Scale and sheet offcuts fall on our robot's floor track, and a roller that runs over one will dent the rail. Please shield the running strip along a rail 2,412.5 mm long.

Measure from the rail's inner edge and its top. The rollers run from 120 to 160 mm out and stand 110 mm high. The plate that carries them begins at 162 mm. A wiper reaches in to 115 mm, up to 28 mm above the rail, and the carriage deck passes 130 mm above it. A shelf under the deck reaches 85 mm out, 100 mm above the rail. All of these travel along the whole rail, so the shield must stay still and touch none of them. At one end of the rail the next one follows 0.24 mm on, with a shield of its own; against the other end lies a fixed bar, 32 mm higher than the rail.

Six M20 hexagon bolts, 460 mm apart and 60 mm from the edge, already hold the rail down and may be used; they need a socket. 300 a year.

The rollers' carrier moves on the outer side, so the shield can only stand on the inner side and reach over the rollers from there. That gives a Z section, laser-cut and bent from 3 mm S235 in one length per rail.

The foot lies on the rail under the six M20 bolts, through 22 mm holes, and needs no screws of its own. The web stands with its outer face at 107.5 mm, 7.5 mm clear of the wiper and 12.5 mm clear of the rollers. It is also far enough from the bolt heads for a socket.

The top lip has its underside 113.5 mm above the rail, so it passes 3.5 mm over the rollers and 13.5 mm under the deck. It ends at 156 mm, 6 mm short of the moving plate. That leaves the last 4 mm of the rollers' width uncovered, which is the price of the running gap. Powder coating suits the dirt, but the foot's underside and a 40 mm circle round each hole on its top must be masked: powder under the bolts would creep, and the rail would work loose.

The shield is 2,410 mm long, 1.25 mm short of the rail at each end. Two as long as the rail would have only 0.24 mm to spare between the end bars, and about 0.08 mm of powder on each of their four ends already takes 0.32 mm. At 2,410 mm they have 5.24 mm, and 4.92 mm of it is left after the powder for the cut and for the bolts' play in their holes. The price is a slit of about 2.6 mm between the two shields, through which fine scale can still fall.

The part in build123d (millimetres):

```python
"""Rail cover. x counts from the rail's middle, y outward from the track's middle and z up from the floor: the rail's inner edge is at y = 140 and its top at z = 315."""

from typing import NamedTuple
from build123d import *

class Holes(NamedTuple):
    """Like holes in one face. Spots are (y, z) on an X face, (x, z) on a Y face and (x, y) on a Z face."""
    out: str
    level: float
    spots: list
    d: float
    depth: float
    kind: str = "through"  # or blind, tap, tap through, ream, ream through
    sink: tuple = (0, 0)  # counterbore: diameter, depth


def grid(us, vs):
    return [(u, v) for u in us for v in vs]


def row(pitch, count, middle=0.0):
    return [middle + pitch * (k - (count - 1) / 2) for k in range(count)]


PITCH = {3: 0.5, 4: 0.7, 5: 0.8, 6: 1, 8: 1.25, 10: 1.5, 12: 1.75, 16: 2, 20: 2.5, 24: 3}  # ISO 261
CLEAR = {3: 3.4, 4: 4.5, 5: 5.5, 6: 6.6, 8: 9, 10: 11, 12: 13.5, 16: 17.5, 20: 22}  # ISO 273, medium
RAIL_L = 2412.5
RAIL_Z = (290, 315)
RAIL_SCREW_Y = 200
RAIL_HOLES = Holes("+Z", RAIL_Z[1], grid(row(460, 6), [RAIL_SCREW_Y]), CLEAR[20], 25)  # the outer bolts hold the rail's ends level with its neighbour
COVER_T = 3
COVER_L = RAIL_L - 2.5  # 1.25 short of the rail at each end, for powder, cut and bolt play
RAIL_COVER = [(172, 316.5), (246, 316.5), (246, 430), (296, 430)]  # middle line of the sheet
RAIL_COVER_HOLES = RAIL_HOLES._replace(level=RAIL_Z[1] + COVER_T, depth=COVER_T)
AXES = {"X": Vector(1, 0, 0), "Y": Vector(0, 1, 0), "Z": Vector(0, 0, 1)}
CUT = Mode.SUBTRACT


def way(out):
    return AXES[out[1]] * (1 if out[0] == "+" else -1)


def point(axis, level, spot=(0, 0)):
    return Vector({"X": (level, *spot), "Y": (spot[0], level, spot[1]), "Z": (*spot, level)}[axis[-1]])


def across(axis, level):
    return {"X": Plane.YZ.offset(level), "Y": Plane.XZ.offset(-level), "Z": Plane.XY.offset(level)}[axis]


def outline(corners):
    """A sketch through corners (u, v) or (u, v, radius)."""
    if sum(a[0] * b[1] - a[1] * b[0] for a, b in zip(corners, [*corners[1:], corners[0]])) < 0:
        corners = corners[::-1]
    with BuildSketch(mode=Mode.PRIVATE) as s:
        Polygon(*[c[:2] for c in corners], align=None)
        for c in corners:
            if len(c) > 2:
                fillet(s.vertices().sort_by_distance((*c[:2], 0))[0], c[2])
    return s.sketch


def pad(axis, sketch, a, b, mode=Mode.ADD):
    """Extrudes a sketch along an axis from level a to level b."""
    return extrude(across(axis, min(a, b)) * sketch, amount=abs(b - a), dir=AXES[axis], mode=mode)


def turned(axis, profile, at=(0, 0), mode=Mode.ADD, ring=False):
    """Revolves (diameter, level[, radius]) corners about an axis; unless it is a ring, both ends close on the axis."""
    corners = [(c[0] / 2, *c[1:]) for c in profile] + ([] if ring else [(0, profile[-1][1]), (0, profile[0][1])])
    radial = AXES["Z" if axis != "Z" else "X"]
    plane = Plane(point(axis, 0, at), x_dir=radial, z_dir=radial.cross(AXES[axis]))
    return revolve(plane * outline(corners), Axis(plane.origin, AXES[axis]), mode=mode)


def stepped(steps):
    """The profile of (diameter, from, to) steps."""
    return [(d, level) for d, a, b in steps for level in (a, b)]


def drill(*patterns):
    """Threads are plain at their major diameter; a blind one is drilled three pitches deeper."""
    tools = []
    for h in patterns:
        steps = [(h.sink[0], 0, -h.sink[1])] * bool(h.sink[1]) + [(h.d, -h.sink[1], -h.depth)]
        if h.kind == "tap":
            steps.append((h.d - PITCH[h.d], -h.depth, -h.depth - 3 * PITCH[h.d]))
        if h.kind == "ream":
            steps.append((h.d - 0.2, -h.depth, -h.depth - 1))
        tool = turned("Z", stepped(steps), mode=Mode.PRIVATE)
        tools += [Plane(point(h.out, h.level, spot), z_dir=way(h.out)).location * tool for spot in h.spots]
    add(tools, mode=CUT)


def folded(line, t):
    """The section of a sheet of thickness t along a middle line; its inner bend radius is 1.5 t."""
    ways = [(Vector(b) - Vector(a)).normalized() for a, b in zip(line, line[1:])]
    sides = []
    for side in (1, -1):
        corners = []
        for p, a, b in zip(line, [ways[0], *ways], [*ways, ways[-1]]):
            q = Vector(p) + Vector(-a.Y - b.Y, a.X + b.X) * (side * t / 2 / (1 + a.dot(b)))
            turn = a.cross(b).Z * side
            corners.append((q.X, q.Y, t * (1.5 if turn > 0 else 2.5)) if abs(turn) > 1e-6 else (q.X, q.Y))
        sides += corners[::side]
    return outline(sides)


with BuildPart() as p:
    pad("X", folded(RAIL_COVER, COVER_T), -COVER_L / 2, COVER_L / 2)
    drill(RAIL_COVER_HOLES)

result = p.part
```
